Four small pivots per machine, 2,000 a year, for the links that turn over the top plate of a sushi folder.

Each pivot stands in a steel lever, 3 mm thick, with a 4 mm hole, and must never work loose. Outside the lever a bronze link, 2 mm thick with a 5 mm bore, swings on it through up to 100° for every roll. The link must neither come off nor be pinched. A fixed wall passes 6.7 mm from the lever's outer face.

Load is 45 N across the pivot in normal work and 125 N if the fold stalls. The unit is washed each night in hot water with detergent, meets vinegar and salt, and gets no oil. The lever's inner side must stay flush.

One stepped pin does the whole job, turned from bright stainless 304 bar. There are no clips or nuts to lose in food.

The shank is 4.04 mm for the 4 mm hole. That makes a press fit, and its length of 3 mm ends flush with the lever's inner side. A chamfer leads it in. The pin then steps up to 4.94 mm, and this shoulder seats on the lever, so pressing can't go too deep.

The larger part is the link's bearing. It is 2.5 mm long for a 2 mm link, which stays free with 0.5 mm of play however hard the pin is pressed. An 8 mm head, 1 mm thick, keeps the link on. In all the pin stands out 3.5 mm, leaving 3.2 to the wall.

In a stall, 125 N at 1.25 mm bends the shank to 24 MPa. The pressure on the bronze is 125 / (4.94 x 2) = 13 MPa, which suits dry running at this slow swing.

CAD program (build123d, mm):

```python
"""Link pin. z is the distance from the machine's middle: the lever's outer face lies at 117.3, and the head points to +z."""

import math
from build123d import *

FORM_W = 228
LEVER_X = FORM_W / 2 + 0.3
LEVER_T = 3


def outline(corners):
    """A face from corners (u, v) or (u, v, radius)."""
    points, arcs = [Vector(*c[:2]) for c in corners], []
    for k, corner in enumerate(corners):
        here, radius = points[k], corner[2] if len(corner) > 2 else 0
        back, on = (points[k - 1] - here).normalized(), (points[(k + 1) % len(points)] - here).normalized()
        half = math.radians(back.get_angle(on)) / 2
        reach = radius / math.tan(half)
        arcs.append((here + back * reach, here + (back + on).normalized() * (radius / math.sin(half) - radius), here + on * reach) if radius else (here, None, here))
    edges = []
    for (start, middle, end), following in zip(arcs, arcs[1:] + arcs[:1]):
        edges += [Edge.make_three_point_arc(start, middle, end)] if middle else []
        edges += [Edge.make_line(end, following[0])] if (following[0] - end).length > 1e-6 else []
    face = Face(Wire(edges))
    return face if face.normal_at().Z > 0 else -face


def turned(profile):
    """Revolves corners (radius, z) about z."""
    revolve(Plane.XZ * outline(profile), Axis.Z)


LEVER_OUT = LEVER_X + LEVER_T
LINK_PIN = [(0, LEVER_X), (1.8, LEVER_X), (2.02, LEVER_X + 0.3), (2.02, LEVER_OUT), (2.47, LEVER_OUT), (2.47, LEVER_OUT + 2.5), (4, LEVER_OUT + 2.5), (4, LEVER_OUT + 3.2), (3.7, LEVER_OUT + 3.5), (0, LEVER_OUT + 3.5)]
profile = LINK_PIN

with BuildPart() as piece:
    turned(profile)

result = piece.part
```
